- A foot for the leg of a 4.1 kg drone that lands on a flat indoor floor.
- It should spread the contact over at least 100 mm in one direction, so that the machine stands steadily.
- The leg is an upright carbon tube, 12 mm outside and 10 mm inside. Its lower end is 34 mm above the floor, and a 2.2 mm cross hole lies 63 mm above the floor, parallel to the foot's long direction.
- The joint is permanent and must not rely on glue alone.
- Worst case: the whole weight, 40 N, on one tip of one foot.
- Twelve are needed a year.

The load that matters is 40 N at the tip, which bends the sole where it meets the post. Sintered PA12 is tough enough for that and makes sole and post in one piece.

The sole is 122 × 19 mm and 11 mm thick. Two pockets, 8 mm deep, lighten it from above and leave a 3 mm floor between 3.5 mm side walls. At the pocket's inner end the lever is about 50 mm, so 2 N m on a section modulus near 170 mm³ gives about 12 MPa, which PA12 bears well.

The post is 18 mm across and rises to 69 mm. The leg goes 35 mm down into it and rests on a step where the bore narrows to 10 mm, so landing loads pass through the step and not the glue. An M2 screw crosses post and leg at 63 mm, between flat seats 17 mm apart. The 10 mm bore runs on through the sole to save weight.

The model, in CadQuery:

```python
"""Foot. A T-foot, standing on z = 0."""

import cadquery as cq

HEIGHT = 154                                # floor to the axis of the drone's horizontal tube; the leg's top is LEG_TOP below that axis
TUBE_WALL = 1
SLIP = 0.3                                  # play of a printed bore on a tube
LEG_D = 12
LEG_TOP = 15
LEG_LENGTH = 105
LEG_SOCKET_D = 18
FOOT_LENGTH, FOOT_WIDTH, FOOT_THICK, FOOT_HIGH, FOOT_RECESS = 122, 19, 11, 69, 8
FOOT_SCREW_Z, FOOT_GRIP, LEG_END = 63, 17, HEIGHT - LEG_TOP - LEG_LENGTH
M2_CLEAR = 2.2
M3_HEAD = 6
LEAD_IN = 0.4

recess = (FOOT_LENGTH - LEG_SOCKET_D) / 2 - 6
socket = (
    cq.Workplane("XY", origin=(0, 0, FOOT_THICK / 2))
    .circle(LEG_SOCKET_D / 2)
    .extrude(FOOT_HIGH - FOOT_THICK / 2)
    .faces(">Z")
    .chamfer(1)
)
foot = (
    cq.Workplane("XY")
    .slot2D(FOOT_LENGTH, FOOT_WIDTH)
    .extrude(FOOT_THICK)
    .faces("<Z or >Z")
    .edges()
    .fillet(1.5)
    .faces(">Z")
    .workplane(origin=(0, 0, 0))
    .rarray(LEG_SOCKET_D + recess + 4, 1, 2, 1)
    .slot2D(recess, FOOT_WIDTH - 7)
    .cutBlind(-FOOT_RECESS)
    .union(socket)
    .faces(">Z")
    .workplane(origin=(0, 0, 0))
    .hole(LEG_D + SLIP, FOOT_HIGH - LEG_END)
    .faces(">Z")
    .edges(cq.selectors.RadiusNthSelector(0))
    .chamfer(LEAD_IN)
    .faces(">Z")
    .workplane(origin=(0, 0, 0))
    .hole(LEG_D - 2 * TUBE_WALL)
)

screw = cq.Workplane("YZ", origin=(0, 0, FOOT_SCREW_Z)).circle(M2_CLEAR / 2).extrude(LEG_SOCKET_D, both=True)
foot = foot.cut(screw)
for side in (-1, 1):
    head = (
        cq.Workplane("YZ", origin=(side * FOOT_GRIP / 2, 0, FOOT_SCREW_Z))
        .circle(M3_HEAD / 2)
        .extrude(side * LEG_SOCKET_D)
    )
    foot = foot.cut(head)

result = foot
```
